- Centres a fused glass bead, 32 mm across, in a sample cassette made for larger samples.
- Cassette: bore 52.5 mm, flat floor with a central opening of 29 mm. The bead lies on the floor and is measured through the opening, so it must cover it all round.
- Ring and bead are put in and taken out by hand, from above, with no tool.
- The cassette is pumped down to vacuum and turns at 60 rpm.
- No load beyond its own weight.
- 150 a year.

The bead overlaps the opening by only 1.5 mm a side, so play decides this ring. I allow 0.3 mm on the diameter at both fits: 52.2 outside, 32.3 inside. At worst the bead sits 0.15 + 0.15 = 0.3 mm off centre, and still covers the edge by 1.2 mm.

It is turned from 6061 tube, which leaves little to cut away and weighs under 30 g. It is 8 mm high.

The bore opens with a 1.5 mm chamfer, so the bead finds its way in. The outer edges have 0.5 mm at both ends and slide past the cassette's mouth.

The model, in CadQuery:

```python
"""Bead ring."""

import cadquery as cq

CASSETTE_BORE = 52.5
RING_H = 8
RING_PLAY = 0.3
BEAD_D = 32

sample = BEAD_D

inner, outer = sample + RING_PLAY, CASSETTE_BORE - RING_PLAY
ring_ = (
    cq.Workplane("XY")
    .circle(outer / 2)
    .extrude(RING_H)
    .edges("%CIRCLE")
    .chamfer(0.5)
    .faces(">Z")
    .workplane()
    .hole(inner)
    .faces(">Z")
    .edges(cq.selectors.RadiusNthSelector(0))
    .chamfer(1.5)
)

result = ring_
```
